A gantry's long axis is pulled by toothed belts. Design the pulley that drives one of them.

- Belt: AT10, 50 mm wide. Its two runs are parallel, with their toothed faces 90.5 mm apart. The idler at its other end has flanges, 52 mm apart, which guide it sideways.
- Shaft: 28.04 mm seat with a key 8 mm wide and 45 long, standing 3 mm proud. A collar on the shaft stops the pulley 27 mm from the belt's middle.
- On the other side, a 6205 bearing's inner ring begins 31 mm from the belt's middle. Only that ring may be touched; its outside is 33.6 mm.
- The housing's window is 64 mm wide and 99 high, centred on the shaft.
- Torque: 65 Nm rated, 80 Nm peak, reversing in every cycle without any rocking on the shaft.
- Speed: up to 1,040 rpm.
- Quantity: 400 a year.

The spacing of the belt runs settles the tooth count: 29 teeth of AT10 give a tip diameter of 90.5 mm. The toothed width is 54 mm, 2 mm more than the belt on each side, and fits the 64 mm window. The pulley has no flanges, since the idler's guide the belt.

I hob it from 6061-T6, which keeps the rotating mass low. The bore is 28 H7, nominally 0.04 mm smaller than the shaft's seat, so the pulley is warmed and shrunk on. That fit stops it rocking as torque reverses. The key is a second path: 80 Nm at 14 mm is 5.7 kN, or 51 MPa over its 37 mm straight length.

One side has a hub 32 mm in diameter and 4 long, which meets only the bearing's inner ring. Collar and bearing then shut the pulley in without a set screw. The keyway is broached right through and cuts the hub open, since it reaches 17.3 mm from the axis. The hub is only a spacer, so this does no harm.

CAD program (FreeCAD, mm):

```python
"""Drive pulley. It is shut in between the shaft's collar and, with its hub, one bearing."""

import math
import FreeCAD as App
import Part
from FreeCAD import Vector

LEAD_IN = 0.5  # chamfer at each seat and spigot
KEY = {"width": 8, "in_hub": 3.3}  # DIN 6885 A
AT10 = {"pitch": 10, "under": 1.8, "depth": 2.5, "mouth": 7.4, "root": 5.2, "tip": 0.6}  # tooth spaces for an AT10 belt
X_TEETH = 29
X_PULLEY_WIDTH = 54
PULLEY_BORE = 28
COLLAR = (32, 4)  # the shaft's collar on one side of the pulley, and the pulley's hub on the other
BEARING_IN = X_PULLEY_WIDTH / 2 + COLLAR[1]


def pulley_d(belt, teeth):
    return round(teeth * belt["pitch"] / math.pi - belt["under"], 1)


def tooth_space(belt, teeth, height, start, end):
    """A tooth space on the x axis, up to height over its root."""
    root = pulley_d(belt, teeth) / 2 - belt["depth"]
    flare = (belt["mouth"] - belt["root"]) / 2 / belt["depth"]
    inner = belt["root"] / 2
    outer = inner + flare * height
    points = [
        Vector(root, -inner, start),
        Vector(root + height, -outer, start),
        Vector(root + height, outer, start),
        Vector(root, inner, start),
    ]
    profile = Part.Face(Part.makePolygon(points + points[:1]))
    return profile.extrude(Vector(0, 0, end - start))


def toothed_body(belt, teeth, start, end):
    """A hobbed pulley, with its tooth tips rounded."""
    radius = pulley_d(belt, teeth) / 2
    width = end - start
    space = tooth_space(belt, teeth, 2 * belt["depth"], start, end)
    spaces = [space.rotated(Vector(0, 0, 0), Vector(0, 0, 1), i * 360 / teeth) for i in range(teeth)]
    body = Part.makeCylinder(radius, width, Vector(0, 0, start)).cut(spaces)
    tips = [
        e for e in body.Edges
        if e.Length > width - 0.01 and math.hypot(e.CenterOfMass.x, e.CenterOfMass.y) > radius - 0.01
    ]
    return body.makeFillet(belt["tip"], tips)


end = X_PULLEY_WIDTH / 2
length = end + BEARING_IN

pulley = toothed_body(AT10, X_TEETH, -end, end)
hub = Part.makeCylinder(COLLAR[0] / 2, COLLAR[1], Vector(0, 0, -BEARING_IN))
pulley = pulley.fuse(hub).removeSplitter()

# A bored H7 seat with a lead-in.
bore = Part.makeCylinder(PULLEY_BORE / 2, length, Vector(0, 0, -BEARING_IN))
lead_in = Part.makeCone(PULLEY_BORE / 2, PULLEY_BORE / 2 + LEAD_IN, LEAD_IN, Vector(0, 0, end - LEAD_IN))
pulley = pulley.cut(bore).cut(lead_in)

# The keyway, toward +x
keyway = Part.makeBox(
    PULLEY_BORE / 2 + KEY["in_hub"], KEY["width"], length,
    Vector(0, -KEY["width"] / 2, -BEARING_IN),
)
pulley = pulley.cut(keyway)

result = pulley.removeSplitter()
Part.show(result)
```
